An outer wing panel carries an 8 mm round pin that enters the centre wing when the panel slides on. Your piece guides the pin's end there and lets it be locked from above with a 2 mm key. The pin has a groove all round, 4.5 mm wide with a 5 mm floor. The pull along the pin is about 25 N.

Datum: the pin's axis, at the groove's middle. A 6 mm plywood rib stands 7.7 mm outboard, and the piece is carried by it. The upper skin's inside is 13.1 mm above the axis at 9 mm ahead of it, and 11.5 mm at 9 mm behind. The lower skin's inside is 10.2 and 9.3 mm below. The upper skin has a 7 mm access hole over the datum. It is locked and freed at every hire, so the thread must last. 200 a year.

The skins above and below aren't parallel, so the block is a wedge. Printing in nylon powder gives that shape, and 200 a year wouldn't pay for a mould.

It is 18 mm long and 15 mm wide, and nearly fills the wing's depth, with about 0.9 mm left to the upper skin and 0.7 mm to the lower. Its 15 mm of guide keeps the pin straight, and its outboard face is bonded to the rib. The pin's bore is 8.2 mm, an easy sliding fit.

Nylon threads would wear out in hire use, so a 4 mm hole from above takes a knurled M3 insert, set hot. A 6.4 mm counterbore, 10 mm above the pin's axis, gives the insert its level and the screw's head its room.

An M3 screw then presses on the groove's floor. It is 3 mm wide in a 4.5 mm groove, so it finds its place with 0.75 mm to spare each way.

CAD program (build123d, mm):

```python
"""Lock block. Guides the lock pin's nose in the centre wing, and takes the lock screw's insert.

x runs aft and z up. The pin's axis lies at z = 4, and the groove's middle at x = y = 0.
"""

import math
from typing import NamedTuple
from build123d import *

TOP, BOTTOM = 1, -1
BOND = 0.15  # epoxy line between a skin and what it covers
WING_SKIN = 1
EDGE = 0.7  # half the thickness of a trailing edge
THICK_PLY = 6


class Side(NamedTuple):
    """One face of an aerofoil, in chords: a curve from the nose that runs out in a straight slope."""
    nose: float
    crest: tuple
    handle: float
    straight: float
    slope: float


class Panel(NamedTuple):
    """A straight-tapered panel from y0 to y1, with the x of its leading and trailing edge at both ends."""
    y0: float
    y1: float
    lead: tuple
    trail: tuple
    upper: Side
    lower: Side
    skin: float


INCIDENCE = 3
JOINT_Y, JOINT_GAP, TIP_Y = 447, 0.3, 1334
WING_UPPER = Side(0.05, (0.17, 0.11), 0.5, 0.7, 0.16)
WING_LOWER = Side(0.02, (0.06, 0.04), 0.22, 0.36, math.tan(math.radians(INCIDENCE)))  # its straight rear is level at the wing's incidence
OUTER = Panel(JOINT_Y + JOINT_GAP, TIP_Y - BOND, (3, -6), (236, 138), WING_UPPER, WING_LOWER, WING_SKIN)
LEAD_Z = 4
LOCK_X = 122
LOCK_D = 8
LOCK_SEAT = 14
BLOCK_LENGTH = 18
BLOCK_WIDTH = 15
INSERT_D = 4
ON_BASE = (Align.CENTER, Align.CENTER, Align.MIN)
JOINT_RIB = (OUTER, OUTER.y0 + THICK_PLY / 2, THICK_PLY)


def between(y, y0, y1, values):
    return values[0] + (values[1] - values[0]) * (y - y0) / (y1 - y0)


def chord_at(panel, y):
    return between(y, panel.y0, panel.y1, panel.lead), between(y, panel.y0, panel.y1, panel.trail)


def foil_points(panel, face, lead, trail, inset=0.0, steps=12):
    """(x, height) along the curved front of one face, inset from the outside."""
    side, chord = panel.upper if face == TOP else panel.lower, trail - lead
    net = [(0, 0), (0, side.nose), side.crest, *[(x, (1 - x) * side.slope) for x in (side.handle, side.straight)]]
    net = [Vector(lead + x * chord, z * chord + (EDGE if z else 0)) for x, z in net]
    points = []
    for k in range(steps + 1):
        row = net
        while len(row) > 2:
            row = [a + (b - a) * (k / steps) for a, b in zip(row, row[1:])]
        at, way = row[0] + (row[1] - row[0]) * (k / steps), (row[1] - row[0]).normalized()
        points.append((at.X + inset * way.Y, at.Y - inset * way.X))
    return points


def slope_height(panel, face, trail, x, inset=0.0):
    """Height of the straight rear of one face."""
    slope = (panel.upper if face == TOP else panel.lower).slope
    return EDGE + slope * (trail - x) - inset * math.hypot(1, slope)


def foil_height(panel, face, x, y, inset=0.0):
    lead, trail = chord_at(panel, y)
    points = foil_points(panel, face, lead, trail, inset, 60)
    for (x0, z0), (x1, z1) in zip(points, points[1:]):
        if x <= x1:
            return face * between(x, x0, x1, (z0, z1))
    return face * slope_height(panel, face, trail, x, inset)


def pin_guide(d):
    """Fills the wing's depth behind a rib at the panel joint, round the lock pin."""
    xs, y = (LOCK_X - BLOCK_LENGTH / 2, LOCK_X + BLOCK_LENGTH / 2), JOINT_RIB[1] + THICK_PLY / 2 + BLOCK_WIDTH
    with BuildPart() as piece:
        with BuildSketch(Plane.XZ):
            Polygon(*[(x - LOCK_X, foil_height(OUTER, face, x, y, WING_SKIN + 0.5)) for face, row in ((BOTTOM, xs), (TOP, xs[::-1])) for x in row], align=None)
            with Locations((0, LEAD_Z)):
                Circle(d / 2 + 0.1, mode=Mode.SUBTRACT)
        extrude(amount=BLOCK_WIDTH / 2, both=True)
    return piece.part


with BuildPart() as piece:
    add(pin_guide(LOCK_D))
    with Locations((0, 0, LEAD_Z)):
        Cylinder(INSERT_D / 2, LOCK_SEAT, align=ON_BASE, mode=Mode.SUBTRACT)
    with Locations((0, 0, LOCK_SEAT)):
        Cylinder(3.2, 5, align=ON_BASE, mode=Mode.SUBTRACT)

result = piece.part
```
